A wall robot's tool coupling can carry a sanding head. Dust from that head has to be led into a hose beside the coupling.

Datum: the tool axis at the coupling's rear face; z points to the wall, y up.

- Coupling: 80 mm cylinder from z 0 to 34, with two radial M4 threads at z 20, 42° to either side of straight down.
- The sanding head's dust outlet meets this piece on an axis at y −70, between z 45 and 60. The passage must be at least 30 mm.
- The dust hose comes from below and clamps on a 38 mm spigot, no lower than y −130.
- The head's mains socket, with a 16 mm thread, sits at x 38, z 20 and faces down.
- The hose pulls sideways with 50 N.
- Abrasive dust; 150 a year.

A bend, a saddle and a socket holder in one piece would need a mould with side cores, which 150 a year does not repay. Sintered PA12 needs no tool, is tough and stands up to dust.

The saddle wraps 108° of the coupling, 5 mm thick and 30 mm long, and takes both M4 screws. Below it two pipes meet at a round elbow, 70 mm from the tool axis. The bore is 31 mm in both pipes and 32 mm in the elbow, so dust finds hardly a step. The forward pipe ends at z 52. The hose spigot is 38 mm outside with a 3.5 mm wall and ends at y −125, long enough for a clamp.

A neck of 20 × 24 mm joins elbow and saddle. The hose's 50 N at 80 mm bends it with 4 Nm, or 4 / 1.6 cm³ = 2.5 MPa, which PA12 carries easily.

A 4 mm lug beside the elbow holds the mains socket in a 16.3 mm hole.

CAD program (CadQuery, mm):

```python
"""Duct. The dust hose's elbow; it opens forward, to the sanding head."""

import cadquery as cq

COUPLING_D = 80
FRAME_T = 4
DUCT_D, DUCT_Z, DUCT_Y, DUCT_SCREW = 38, 20, (-70, -125), 42
SANDER_X = 38
CLEAR = {3: 3.4, 4: 4.5, 5: 5.5, 6: 6.6, 8: 9, 10: 11}


def elbow(d, front_r):
    """A ball with one pipe going up and one going forward."""
    center = (0, DUCT_Y[0], DUCT_Z)
    return (
        cq.Workplane("XY", origin=center)
        .sphere(d / 2)
        .union(cq.Workplane("XY", origin=center).circle(d / 2 - 0.5).extrude(32))
        .union(cq.Workplane("XZ", origin=center).circle(front_r).extrude(DUCT_Y[0] - DUCT_Y[1]))
    )


saddle = (
    cq.Workplane("XZ")
    .moveTo(COUPLING_D / 2, 4)
    .lineTo(COUPLING_D / 2 + 5, 4)
    .lineTo(COUPLING_D / 2 + 5, 34)
    .lineTo(COUPLING_D / 2, 34)
    .close()
    .revolve(2 * DUCT_SCREW + 24, (0, 0), (0, 1))
    .rotate((0, 0, 0), (0, 0, 1), -90 - DUCT_SCREW - 12)
)

web_y0, web_y1 = DUCT_Y[0] + 10, -COUPLING_D / 2 - 2
web = cq.Workplane("XY").box(20, web_y1 - web_y0, 24).translate((0, (web_y0 + web_y1) / 2, 20))

# lug for the sander's socket
lug = (
    cq.Workplane("XY")
    .box(SANDER_X + 14, FRAME_T, 28)
    .edges("|Y")
    .fillet(6)
    .translate(((SANDER_X + 14) / 2, DUCT_Y[0] + FRAME_T / 2, DUCT_Z))
)
socket = (
    cq.Workplane("XZ", origin=(SANDER_X, DUCT_Y[0] + FRAME_T, DUCT_Z))
    .circle(16.3 / 2)
    .extrude(FRAME_T + 0.2)
)

result = (
    saddle.union(web)
    .union(lug.cut(socket))
    .union(elbow(DUCT_D + 6, DUCT_D / 2))
    .cut(elbow(DUCT_D - 6, (DUCT_D - 6) / 2 - 0.5))
)

for way in (-1, 1):
    screw = (
        cq.Workplane("YZ", origin=(COUPLING_D / 2 + 5 - 6, 0, DUCT_Z))
        .circle(CLEAR[4] / 2)
        .extrude(6.2)
        .rotate((0, 0, 0), (0, 0, 1), -90 + way * DUCT_SCREW)
    )
    result = result.cut(screw)
```
